Legs on the diagonals of a soccer robot carry the camera tower. This part is one of the rear pair; 12 are made a year.

Positions: r from the robot's vertical centre line along the diagonal, z above the floor.
- Foot: a vertical groove 18.4 mm wide and 4.5 mm deep, its floor at r = 163.5, open at the top at z = 272. M5 threads at z = 242 and 263. Below z = 180 the groove is occupied.
- Top: a level plate with its underside at z = 563, and a vertical M5 rod at r = 63.6 with a nut below the joint.
- The computer case's corner reaches r = 142 up to z = 275.
- Tower and head weigh 2.5 kg together. A ball at 8 m/s may strike them.
- A 5 mm camera lead has to be tied along the part.
- The deburring drum takes 300 mm at most.

The leg links a vertical groove to a level plate some 100 mm further in, past the computer's corner. A flat bar with bends follows that line. I cut it from 4 mm S235, 18 mm wide, bend it with a 4 mm inside radius and powder coat it.

The width leaves 0.4 mm in the groove, so the groove's sides keep the leg upright and the two M5 screws only clamp it. At 4 mm thick it lies 0.5 mm below the groove's edge.

It stays vertical up to z = 290, above the case's top. Then it leans in to a knee at r = 114, z = 345, and runs more steeply to the plate. A level tab there takes the rod in a 5.5 mm hole.

The bar is too long for the drum, so its edges are broken by milling. The narrow section lets an ordinary cable tie hold the lead. Its stiffness under a ball strike is still to be tested.

CAD program (build123d, mm):

```python
"""Rear leg."""

from math import radians, sin, sqrt, tan
from build123d import *

UPRIGHT_AT = 156
UPRIGHT_T = 12
UPRIGHT_OUT = UPRIGHT_AT + UPRIGHT_T
LEG_GROOVE_DEPTH = 4.5
LEG_W, LEG_T, LEG_R, LEG_FOOT, LEG_KNEE, LEG_TOP_AT, LEG_TAB_END, LEG_SCREW_Z = 18, 4, 4, 231, 290, 77, 54, (263, 242)
REAR_KNEE = (114, 345)
LEG_AT = UPRIGHT_OUT - LEG_GROOVE_DEPTH + LEG_T / 2
ROD_HALF = 45
COLLAR_Z = 563
CLEAR = {3: 3.4, 4: 4.5, 5: 5.5, 6: 6.6}
POINT = 0.3  # height of a drill's point, in diameters
DOWN = (0, 0, -1)


def bends_of(points, closed):
    """For each corner (x, y, radius) of a line: where its rounding starts, its middle and where it ends."""
    out = []
    for k, p in enumerate(points):
        here = Vector(p[0], p[1])
        if len(p) < 3 or not p[2] or not closed and k in (0, len(points) - 1):
            out.append((here, None, here))
            continue
        back, on = ((Vector(*q[:2]) - here).normalized() for q in (points[k - 1], points[(k + 1) % len(points)]))
        half = radians(back.get_angle(on)) / 2
        reach = p[2] / tan(half)
        out.append((here + back * reach, here + (back + on).normalized() * (p[2] / sin(half) - p[2]), here + on * reach))
    return out


def outline(points):
    """A face through corners (x, y) or (x, y, radius)."""
    if sum(a[0] * b[1] - a[1] * b[0] for a, b in zip(points, points[1:] + points[:1])) < 0:
        points = points[::-1]
    corners, edges = bends_of(points, True), []
    for (start, middle, end), following in zip(corners, corners[1:] + corners[:1]):
        if middle is not None:
            edges.append(Edge.make_three_point_arc(start, middle, end))
        if (following[0] - end).length > 1e-6:
            edges.append(Edge.make_line(end, following[0]))
    return Face(Wire(edges))


def strip(points, t, r):
    """The section of bent sheet, t thick, along a middle line; r is the inside radius."""
    line, sides = [Vector(*p) for p in points], ([], [])
    ways = [(b - a).normalized() for a, b in zip(line, line[1:])]
    for p, before, after in zip(line, ways[:1] + ways, ways + ways[-1:]):
        left = Vector(-before.Y - after.Y, before.X + after.X) / (1 + before.dot(after))
        turn = before.cross(after).Z
        for side, way in zip(sides, (1, -1)):
            q = p + left * (way * t / 2)
            side.append((q.X, q.Y, 0 if abs(turn) < 1e-6 else r if turn * way > 0 else r + t))
    return outline(sides[0] + sides[1][::-1])


def spun(points):
    """The half section (radius, z) of a round piece, ready to revolve about z."""
    return Plane.XZ * outline(points)


def facing(at, way, x_dir=None):
    """A place whose z points along way."""
    return Plane(origin=at, x_dir=x_dir, z_dir=way).location


def plain(at, along, d, depth):
    return {"at": tuple(at), "along": tuple(along), "d": d, "depth": depth}


def through(at, along, d, t):
    return plain(at, along, d, t + 0.5)


def drilling(holes):
    """What a table of holes takes away."""
    cuts = []
    for h in holes:
        r = h.get("ream", h["d"]) / 2
        mouth = h.get("tap", 2 * r) / 2
        side = [(h["countersink"] / 2, 0), (mouth, h["countersink"] / 2 - mouth)] if "countersink" in h else [(mouth, 0)]
        if "tap" in h:
            side += [(mouth, h["tap_depth"]), (r, h["tap_depth"])]
        shape = spun([(0, 0), *side, (r, h["depth"]), (0, h["depth"] + 2 * r * POINT)])
        cuts.append(Solid.revolve(shape, 360, Axis.Z).moved(facing(h["at"], h["along"])))
    return cuts


LEG_HOLES = [through((ROD_HALF * sqrt(2), 0, COLLAR_Z), DOWN, CLEAR[5], LEG_T), *(through((LEG_AT + LEG_T / 2, 0, z), (-1, 0, 0), CLEAR[5], LEG_T) for z in LEG_SCREW_Z)]


def leg_part(*knees):
    tab = COLLAR_Z - LEG_T / 2
    with BuildPart() as leg:
        extrude(Plane.XZ * strip([(LEG_AT, LEG_FOOT), (LEG_AT, LEG_KNEE), *knees, (LEG_TOP_AT, tab), (LEG_TAB_END, tab)], LEG_T, LEG_R), LEG_W / 2, both=True)
        add(drilling(LEG_HOLES), mode=Mode.SUBTRACT)
    return leg.part


result = leg_part(REAR_KNEE)
```
